This is the outlet end of a fish-feed trough on a pond raft. All heights are from the feed screw's axis. The trough is 1.5 mm steel with a 23 mm inner radius at the bottom, sides at 58° and a rim 119 mm up, 206 mm wide outside; it is welded to the inner face. An outlet tube of stainless steel 304, 50 mm outside and 46 mm bore, is welded to the outer face on the axis and stays unpainted. A hopper with an inside width of 207.6 mm stands down over the end, its foot 110 mm up, and must shed rain outside it. A bolting strip, 106.4 to 108.3 mm up, is welded across the outer face and brings in 100 N. One is needed per raft, 25 a year.

Everything here is welded to a flat face, so the part is a flat plate, laser-cut from 1.9 mm DC01 and painted after welding, with the outlet tube masked. The tube's weld joins stainless to mild steel and takes 309L filler.

The hole is 46 mm, equal to the tube's bore, so pellets meet no step on their way out.

The top is 206 mm wide and reaches 122 mm above the axis. It stands 12 mm up inside the hopper with 0.8 mm of play at each side, and rain running down the hopper drips off below the rim. The sides run straight down for 18 mm, which gives the bolting strip a full-width line to be welded to.

Below that the outline narrows to a 35 mm radius round the axis. It follows the trough and stands about 10 mm outside it at the bottom, a ledge for the fillet weld. The same radius leaves 10 mm round the outlet tube for its weld.

CAD program (build123d, mm):

```python
"""Trough back."""

import math
from build123d import *

FORE = (-1, 0, 0)
CUT = Mode.SUBTRACT


def sin(angle):
    return math.sin(math.radians(angle))


def cos(angle):
    return math.cos(math.radians(angle))


def polar(radius, angle, centre=(0, 0)):
    return centre[0] + radius * cos(angle), centre[1] + radius * sin(angle)


GAUGE_18 = 1.21
GAUGE_14 = 1.9
FEED_Z = 642
HOPPER_Z = 752
HOPPER_L = 212
HOPPER_W = 210
HOPPER_T = GAUGE_18
HOPPER_LAP, HOPPER_PLAY = 12, 0.8  # the hopper stands over the trough's rim on all four sides, so that rain drips off below the rim
TROUGH_L, TROUGH_W = (size - 2 * (HOPPER_T + HOPPER_PLAY) for size in (HOPPER_L, HOPPER_W))
BARREL_D = 50
BARREL_WALL = 2
BARREL_BORE = BARREL_D - 2 * BARREL_WALL
END_T = GAUGE_14
END_R = 35
END_SHOULDER = 18
hole = BARREL_BORE

top, half = HOPPER_Z + HOPPER_LAP - FEED_Z, TROUGH_W / 2
shoulder = top - END_SHOULDER
side = math.degrees(math.atan2(shoulder, half) - math.acos(END_R / math.hypot(half, shoulder)))
with BuildPart() as end:
    with BuildSketch(Plane.YZ):
        with BuildLine():
            Polyline(polar(END_R, side), (half, shoulder), (half, top), (-half, top), (-half, shoulder), polar(END_R, 180 - side))
            ThreePointArc(polar(END_R, 180 - side), (0, -END_R), polar(END_R, side))
        make_face()
        Circle(hole / 2, mode=CUT)
    extrude(amount=END_T, dir=FORE)

result = end.part
```
